Under each side of a drone's centre wing, a 104 mm round opening gives a hand access to cable plugs. It needs a cover that comes off with a hex key each time the wing is rigged. The skin around it is flat, 0.8 mm thick, and backed by a ring with four M4 threads, evenly spaced on a 122 mm circle about the opening's centre. The cover lies on the outside of the skin, in rain and an airstream of 110 km/h, with about 10 N of suction. With two to an aircraft, 24 are needed a year.

The seat is flat and the load is tiny, so a flat disc is enough. I cut it by laser from 0.8 mm 6061-T6 sheet and paint it. Thin sheet keeps the step in the airstream small, and four screws share the 10 N.

The disc is 140 mm across, which laps the skin by 18 mm all round. That puts the screw circle in the middle of the lap, with 6.7 mm of metal between each hole and the rim.

The holes are 4.5 mm for M4, so the cover goes on in any of four positions. It has no fold, hinge or recess: the edge can be lifted with a fingernail once the screws are out, and a lost cover is cheap to replace.

The part in build123d (millimetres):

```python
"""Rigging cover."""

import math
from build123d import *

CLEAR = {3: 3.4, 4: 4.5, 5: 5.5, 6: 6.6, 8: 9, 10: 11, 12: 12.5}
CENTRE_SKIN = 0.8
RIGGING_HATCH_D = 104
HATCH_RIM = 18


def ring(radius, count, start=0):
    return [(radius * math.cos(a), radius * math.sin(a)) for a in (math.radians(start + 360 * k / count) for k in range(count))]


def holes(d, *places):
    with Locations(*places):
        Circle(d / 2, mode=Mode.SUBTRACT)


def hatch_screws(d):
    return ring((d + HATCH_RIM) / 2, 4)


with BuildPart() as cover:
    with BuildSketch():
        Circle(RIGGING_HATCH_D / 2 + HATCH_RIM)
        holes(CLEAR[4], *hatch_screws(RIGGING_HATCH_D))
    extrude(amount=CENTRE_SKIN)

result = cover.part
```
